- Joins the lower end of a robot's rear arm tube to the two fork plates of its foot. All are welded together.
- Datum: the arm's centreline and the plane where the fork plates end.
- Tube: 100 x 100 x 8 mm, centred on the centreline and cut off square, on the upper side.
- Fork plates: 20 mm thick, 120 wide, inner faces 55 mm either side of the centreline.
- The nearest pivot lies 165 mm below the datum. A link turns on it, with an eye of 54 mm radius and a shank 56 wide. The link's middle line stays at least 50° away from the arm's centreline above the pivot.
- Loads, 400 times an hour: up to 2.5 kN m in the plane of the fork plates, and 450 N m of twist.
- The closed tube must be able to breathe while it is welded.
- Quantity: 12 a year.

The difficulty is an offset. The fork plates' middles lie 65 mm from the centreline and the tube's walls only 46, so a thin end plate would bend at every cycle. I make the collar a solid block, sawn from S355 and milled.

Its flange is 124 x 156 x 15 mm. That stands 2 to 3 mm proud of the fork plates all round, which leaves an edge to weld on. Below it a step 110 wide and 25 deep fills the fork and is welded to both plates, so the load enters through their sides as well as their ends.

The step keeps the full 124 mm height. Its end is 140 mm from the pivot and the link's eye reaches only 54. Seen from the pivot, the step's corners lie 153 mm away and 24° off the centreline, and the middle of the link's shank at least 50° off it. That leaves 67 mm from a corner to the shank's middle and 39 to its edge, so nothing needs to be cut away.

A 12 mm hole through the middle vents the tube.

The part in FreeCAD (millimetres):

```python
"""Rear foot collar."""

import FreeCAD as App
import Part
from FreeCAD import Vector

FORK_IN = 55
COLLAR_W = 156
COLLAR_H = 124
COLLAR_T = 15
COLLAR_STEP, COLLAR_VENT = 25, 12  # the step's depth between the fork plates, and the vent's diameter


def drill(shape, x, y, z, d, depth):
    return shape.cut(Part.makeCylinder(d / 2, depth, Vector(x, y, z - depth)))


step_h = COLLAR_H

plate = Part.makeBox(COLLAR_H, COLLAR_W, COLLAR_T, Vector(-COLLAR_H / 2, -COLLAR_W / 2, 0))
step = Part.makeBox(step_h, 2 * FORK_IN, COLLAR_STEP, Vector(-step_h / 2, -FORK_IN, -COLLAR_STEP))
collar = plate.fuse(step).removeSplitter()
collar = drill(collar, 0, 0, COLLAR_T, COLLAR_VENT, COLLAR_T + COLLAR_STEP)  # vents the tube

result = collar
Part.show(result)
```
